This part joins two pipes in a control valve and carries the seat and the bonnet. Heights are from the pipe axis; the stem axis crosses it at mid-length.

- Pipes: 2 in NPT, 124 mm face to face. A fitter holds either end with a wrench.
- Seat ring: M45 × 1.5 thread from 1.65 mm below the axis to 9 mm below. It seals on a 45° cone, 46 mm across at 1 mm above. Its collar is 47.5 mm across. Tightened to 160 N m.
- Flow enters at one end, rises through the ring and leaves at the other, through 550 mm² or more.
- Bonnet: lands at 35.5 mm, with a base 58.5 mm across and a spigot 47.94 mm across and 5 mm deep.
- Gasket: 48 × 53.8 mm, squeezed from 1.5 to 1.1 mm.
- Four M12 bolts on a 51 mm square reach 14.5 mm below the landing, at 7.5 kN each.
- Water, glycol and steam; 49.6 bar.
- 3,000 a year.

The flow has to pass under a wall and back over it, which no drill can reach, so I cast the body with cores. Investment casting in 316 gives even walls and resists all three fluids. Ends, seat and top are then machined.

The wall is a web from 9 mm below the axis to 2 mm above, deep enough for the ring's thread. The 54 mm inlet narrows to the segment under it, about 658 mm². The outlet's roof slopes in, to leave metal round the bolt holes.

The top has a 54 mm recess, 1.1 mm deep. The bonnet lands on the metal outside it, so the recess alone sets the gasket's squeeze. Bolt holes are tapped 17.2 mm deep, 2.7 mm beyond the bolts.

The pipe ports are bored and threaded on the taper without a relief groove, which would thin the wall. Over 6 mm remains: 4.96 × 60 / 12 = 25 MPa. Hexagons of 86 mm across flats take the wrench.

CAD program (CadQuery, mm):

```python
"""Body."""

import math

import cadquery as cq

LENGTH, HEX_AF, HEX_D, HEX_T, HEX_CHAMFER = 124, 86, 93, 12, 2.5
BARREL_D, BARREL_L, WAIST_D, FLARE_D = 71, 70, 70, 75
PAD_L, PAD_W, PAD_LOW, PAD_TOP, SADDLE_W = 67, 75, 20, 35.5, 54
PIPE_D = 60.09
PIPE_CORE = 56.7
PIPE_TAPER = 1 / 16
PIPE_L, PIPE_BORE_L = 20.5, 23  # a pipe is wrench tight at 17.7, give or take a turn
PIPE_SMALL_D = PIPE_D - PIPE_L * PIPE_TAPER
WAY_D, CHAMBER_X, RIDGE_W, RIDGE_Z = 54, 37, 16, 24  # passages
INLET_WALL, INLET_END, OUTLET_WALL, WEB_LOW, WEB_TOP = 30, 25.5, 31, -9, 2  # web
THROAT_D = 48
RECESS_D = 54
RECESS_H = 1.1
BOLT_D, BOLT_PITCH = 12, 51  # tightened crosswise to 18 N m, 7.5 kN each
BOLT_TAP = 17.2
BOLT_DRILL = 20
SEAT_THREAD = 45


def body_blank():
    """The body's outside with its cast passages."""
    end, inner = LENGTH / 2, LENGTH / 2 - HEX_T
    body = (
        cq.Workplane("XY")
        .polyline([(0, 0), (end, 0), (end, HEX_AF / 2 - 0.5), (end - HEX_CHAMFER, HEX_D / 2),
                   (inner, HEX_D / 2), (inner, FLARE_D / 2), (BARREL_L / 2 - 1, WAIST_D / 2), (0, WAIST_D / 2)])
        .close()
        .revolve(360, (0, 0, 0), (1, 0, 0))
        .edges("%CIRCLE")
        .filter(lambda e: abs(e.radius() - FLARE_D / 2) < 0.01)
        .fillet(3)
        .mirror("YZ", union=True)
    )
    hexagon = (
        cq.Workplane("YZ", origin=(-LENGTH, 0, 0))
        .polygon(6, HEX_AF / math.cos(math.pi / 6))
        .extrude(2 * LENGTH)
    )
    saddle = (
        cq.Workplane("YZ", origin=(-inner, 0, 0))
        .circle(WAIST_D / 2 - 0.1)
        .extrude(2 * inner)
        .union(cq.Workplane("XY").box(2 * inner, SADDLE_W, PAD_TOP, centered=(True, True, False)))
    )
    corner_z = math.sqrt((WAIST_D / 2 - 0.1) ** 2 - (SADDLE_W / 2) ** 2)
    saddle = (
        saddle.edges(cq.selectors.BoxSelector((-1, -SADDLE_W / 2 - 1, corner_z - 1), (1, SADDLE_W / 2 + 1, corner_z + 1)))
        .fillet(10)
        .edges("|X and >Z")
        .fillet(1.5)
    )
    r, shoulder = BARREL_D / 2, PAD_LOW + 1
    shoulder_y = math.sqrt(r**2 - shoulder**2)
    barrel = (
        cq.Workplane("YZ", origin=(-BARREL_L / 2, 0, 0))
        .moveTo(-r, 0)
        .threePointArc((0, -r), (r, 0))
        .lineTo(r, shoulder)
        .lineTo(shoulder_y, shoulder)
        .threePointArc((0, r), (-shoulder_y, shoulder))
        .lineTo(-r, shoulder)
        .close()
        .extrude(BARREL_L)
        .edges("<X or >X")
        .filter(lambda e: e.Center().z < PAD_LOW)
        .chamfer(0.7)
    )
    pad = (
        cq.Workplane("XY", origin=(0, 0, PAD_LOW - 3))
        .rect(PAD_L, PAD_W)
        .extrude(PAD_TOP - PAD_LOW + 3)
        .edges("|Z")
        .fillet(4)
        .faces("<Z")
        .edges()
        .chamfer(3)
        .faces(">Z")
        .edges()
        .fillet(1)
    )
    # fills the corners between pad and saddle
    blend_h = PAD_TOP - PAD_LOW - 1.5
    low = cq.Workplane("XY", origin=(0, 0, PAD_LOW))
    blend = (
        low.rect(PAD_L - 0.2, PAD_W - 10)
        .extrude(blend_h)
        .union(low.rect(PAD_L + 10, SADDLE_W - 0.2).extrude(blend_h))
        .edges(cq.selectors.BoxSelector((-PAD_L / 2, -SADDLE_W / 2, PAD_LOW + 1), (PAD_L / 2, SADDLE_W / 2, PAD_TOP)))
        .fillet(3)
    )
    # flow arrow
    arrow = (
        cq.Workplane("XZ", origin=(0, 1 - BARREL_D / 2, 0))
        .polyline([(-14, 2), (6, 2), (6, 0.5), (14, 3), (6, 5.5), (6, 4), (-14, 4)])
        .close()
        .extrude(1.6)
    )
    body = body.intersect(hexagon).union(saddle).union(barrel).union(pad).union(blend).union(arrow)
    for way in passages():
        body = body.cut(way)
    return body


def passages():
    # The inlet, which ends under the web, and the outlet, which starts over it
    r = WAY_D / 2
    roof = [(r, WEB_TOP), (RIDGE_W / 2, RIDGE_Z), (-RIDGE_W / 2, RIDGE_Z), (-r, WEB_TOP)]  # narrows between the bolt holes
    # where the roof's slopes meet the round bore
    run, rise = r - RIDGE_W / 2, RIDGE_Z - WEB_TOP
    angle = math.atan2(run, rise) - math.acos((r * rise + WEB_TOP * run) / math.hypot(run, rise) / r)
    eave_y, eave_z = r * math.cos(angle), r * math.sin(angle)
    web_y = math.sqrt(r**2 - WEB_LOW**2)
    under = (
        cq.Workplane("YZ", origin=(INLET_END, 0, 0))
        .moveTo(-web_y, WEB_LOW)
        .threePointArc((0, -r), (web_y, WEB_LOW))
        .close()
        .extrude(-LENGTH - INLET_END)
        .edges("|X")
        .fillet(3)
        .faces(">X")
        .edges()
        .fillet(2)
    )
    over = (
        cq.Workplane("YZ")
        .polyline(roof)
        .close()
        .extrude(LENGTH)
        .edges("|X")
        .fillet(4)
        .faces("<X")
        .edges()
        .fillet(2)
    )
    ways = []
    for side, wall, half, start in (-1, INLET_WALL, under, ">X"), (1, OUTLET_WALL, over, "<X"):
        gable = (
            cq.Workplane("YZ", origin=(side * wall, 0, 0))
            .moveTo(-eave_y, eave_z)
            .threePointArc((0, -r), (eave_y, eave_z))
            .lineTo(RIDGE_W / 2, RIDGE_Z)
            .lineTo(-RIDGE_W / 2, RIDGE_Z)
            .close()
            .extrude(side * (LENGTH - wall))
            .faces(start)
            .edges()
            .fillet(2)
        )
        bore = (
            cq.Workplane("YZ", origin=(side * CHAMBER_X, 0, 0))
            .circle(r)
            .extrude(side * (LENGTH - CHAMBER_X))
            .faces(start)
            .edges()
            .fillet(2)
        )
        ways.append(half.union(gable).union(bore))
    return ways


# Each port is bored and threaded on the 1:16 taper, from PIPE_CORE and PIPE_D at the face, and has no relief groove to thin the wall.
# Its thread is drawn plain, as a cylinder at the major diameter of its small end
port = [(PIPE_D, 0), (PIPE_SMALL_D, (PIPE_D - PIPE_SMALL_D) / 2), (PIPE_SMALL_D, PIPE_L),
        *[(PIPE_CORE - depth * PIPE_TAPER, depth) for depth in (PIPE_L, PIPE_BORE_L)], (0, PIPE_BORE_L), (0, 0)]
port_bore = (
    cq.Workplane("XY")
    .polyline([(LENGTH / 2 - depth, d / 2) for d, depth in port])
    .close()
    .revolve(360, (0, 0, 0), (1, 0, 0))
)

# Recess, throat and seat thread; the seat ring seals and centres on the cone between the last two
seat_bore = (
    cq.Workplane("XZ")
    .polyline([(0, PAD_TOP), (RECESS_D / 2, PAD_TOP), (RECESS_D / 2, PAD_TOP - RECESS_H), (THROAT_D / 2, PAD_TOP - RECESS_H),
               (THROAT_D / 2, WEB_TOP), (SEAT_THREAD / 2, WEB_TOP - (THROAT_D - SEAT_THREAD) / 2),
               (SEAT_THREAD / 2, WEB_LOW), (0, WEB_LOW)])
    .close()
    .revolve(360, (0, 0, 0), (0, 1, 0))
)

body = (
    body_blank()
    .cut(port_bore)
    .cut(port_bore.mirror("YZ"))
    .cut(seat_bore)
    .copyWorkplane(cq.Workplane("XY", origin=(0, 0, PAD_TOP)))
    .rarray(BOLT_PITCH, BOLT_PITCH, 2, 2)
    .hole(BOLT_D, BOLT_TAP)
    .rarray(BOLT_PITCH, BOLT_PITCH, 2, 2)
    .hole(BOLT_D - 1.8, BOLT_DRILL)
)

result = body
```
